When the swinging head of a tilting machine table is placed between its two lugs, a gap remains on one side. This part fills it, so that the clamp there can grip the lug without bending it.

- The gap between head and lug is 9.5 mm nominal and differs a little from table to table.
- A 21.97 mm pivot passes through afterwards, on the tilt axis.
- The head's side, which the part bears on, ends 17 mm from that axis at the head's back.
- The lug's top is rounded at 26 mm from that axis, and nothing may stand beyond it.
- A clamp disc, 50 mm across, bears on the lug's other face.
- The clamp presses with 20 kN. At a friction coefficient of 0.15 this face must hold 38 Nm.
- It must slide in sideways with the head already in place.
- Quantity: 600 a year.

Since the gap varies, the ring is turned over-thick and its faces are ground to suit each table. The nominal result is 9.46 mm: 0.04 mm free to slide in, which the clamp then closes.

An outside diameter of 50 mm matches the disc, so the lug is squeezed between equal rings, and it stays 1 mm inside the lug's rounded top. With a 22 mm bore and 0.5 mm chamfers, the mean friction radius is 18.8 mm. The face holds 0.15 × 20 kN × 18.8 mm = 56 Nm against the 38 asked. At the head's back the ring overhangs the head by 8 mm, so only about 1290 of its 1470 mm² bear there, at a mean radius of about 18 mm. That side still holds 0.15 × 20 kN × 18 mm = 54 Nm.

The pressure averages only about 14 MPa on the lug and 16 MPa on the head, so free-cutting steel is enough. It is oiled, not plated, because plating would upset the fitted thickness. The oil is only against rust in store: ring, lug and head are wiped clean with solvent before fitting, since at the 0.1 of oiled faces the head's side would hold only 36 Nm.

The model, in CadQuery:

```python
"""Spacer."""

import cadquery as cq

PLAY = 0.04  # room to slide in, taken off the thickness
EDGE = 0.5  # broken edges
BASE_W = 215
LUG_T = 20
LUG_X = BASE_W / 2 - LUG_T
HOUSING_W = 156
PIVOT_D = 22
SPACER_D = 50
TILT_DIAL_T = LUG_X - HOUSING_W / 2
SPACER_T = TILT_DIAL_T - PLAY  # the spacer goes in after the head, and is ground to fit the gap that is left

result = (
    cq.Workplane("XY")
    .circle(SPACER_D / 2)
    .circle(PIVOT_D / 2)
    .extrude(SPACER_T)
    .edges("%CIRCLE")
    .chamfer(EDGE)
)
```
